- Rear cross beam of a therapy chair's frame. It carries the pivots of two side brackets, one of which holds a motor-driven arm.
- Datum: the beam's middle; x across the chair, y to the rear, z up.
- Joins two 34 mm round tubes that run fore and aft, axes at x = ±220, z = 0.
- Two upright pivot pins at x = ±190, y = +10. Each has a 20 mm tail, 34 long, below a 30 mm collar that rests at z = +15.
- A seat channel's 2.5 mm sides stand on the top, z = +15, at x = ±129.
- A control box is held there by 4.8 mm tapping screws at (±60, 0); an earth screw of the same size goes in at (-34, -12).
- Load: a tilting moment of 270 N m at one pin, in any direction.
- Indoors, wiped down. 100 a year.

The moment can twist or bend the beam, so it is a closed box: 50 × 30 × 2 tube in S235, sawn to 420 mm, coped, drilled and welded into the frame.

The pins set the width. Their 20.2 mm bores are 10 mm off centre and reach y = 20.1. A 40 mm tube would be cut open at its side; in the 50 mm tube the flat runs to 21. The bores pass through both walls, so each pin is held at top and bottom, and its tail stands 4 mm out below for a weld.

The height of 30 puts the top at z = 15. At a bore the section modulus falls to about 1,800 mm³, so 270 N m gives 150 MPa, under the steel's 235.

The ends are coped to 34 mm and saddle the side tubes. The 3.8 mm screw holes go through the top wall only.

The part in build123d (millimetres):

```python
"""Swing beam."""

from build123d import *

Y = Vector(0, 1, 0)
Z = Vector(0, 0, 1)
UP = (Align.CENTER, Align.CENTER, Align.MIN)
CUT = Mode.SUBTRACT
SIDES = (-1, 1)
TUBE = 34
HALF_TRACK = 220
BEAM = (50, 30, 2, 4)
CROSS_Y = -78
BEAM_Y = 70
CROSS_HALF = 210
PIVOT_X = 190
PIVOT_Y = 80
PIN_TAIL = 20
BOX_Y = 18
BOX_SCREWS = [(y - BOX_Y, s * 60) for y in (CROSS_Y, BEAM_Y) for s in SIDES]
FRAME_EARTH = (BEAM_Y - BOX_Y - 12, 34)


def facing(point, way=Z, x=None):
    return Plane(Vector(point), x_dir=x, z_dir=way).location


def drill(points, way, d, depth, mouth=0):
    """Holes from points along way; mouth is the diameter of a 90 degree countersink."""
    with Locations(*[facing(p, way) for p in points]):
        Cylinder(d / 2, depth, align=UP, mode=CUT)
        if mouth:
            Cone(mouth / 2, d / 2, (mouth - d) / 2, align=UP, mode=CUT)


def box_tube(section, start, end, axis="Z"):
    """A length of box section about an axis, its width along the next axis."""
    w, h, wall, r = section
    plane = {"X": Plane.YZ, "Y": Plane.ZX, "Z": Plane.XY}[axis].offset(start)
    with BuildPart() as part:
        with BuildSketch(plane):
            RectangleRounded(w, h, r)
            RectangleRounded(w - 2 * wall, h - 2 * wall, r - wall, mode=CUT)
        extrude(amount=end - start)
    return part.part


def cross_tube(section, y):
    with BuildPart() as part:
        add(box_tube(section, -CROSS_HALF, CROSS_HALF, "X"))
        drill([(s * HALF_TRACK, -section[0], 0) for s in SIDES], Y, TUBE, 2 * section[0])  # copes
        drill([(across, 0, section[1] / 2) for along, across in BOX_SCREWS if along == y - BOX_Y], -Z, 3.8, 3)
    return part.part


BEAM_EARTH = (-FRAME_EARTH[1], FRAME_EARTH[0] + BOX_Y - BEAM_Y, BEAM[1] / 2)

with BuildPart() as part:
    add(cross_tube(BEAM, BEAM_Y))
    drill([BEAM_EARTH], -Z, 3.8, 3)
    drill([(s * PIVOT_X, PIVOT_Y - BEAM_Y, BEAM[1] / 2) for s in SIDES], -Z, PIN_TAIL + 0.2, BEAM[1])

result = part.part
```
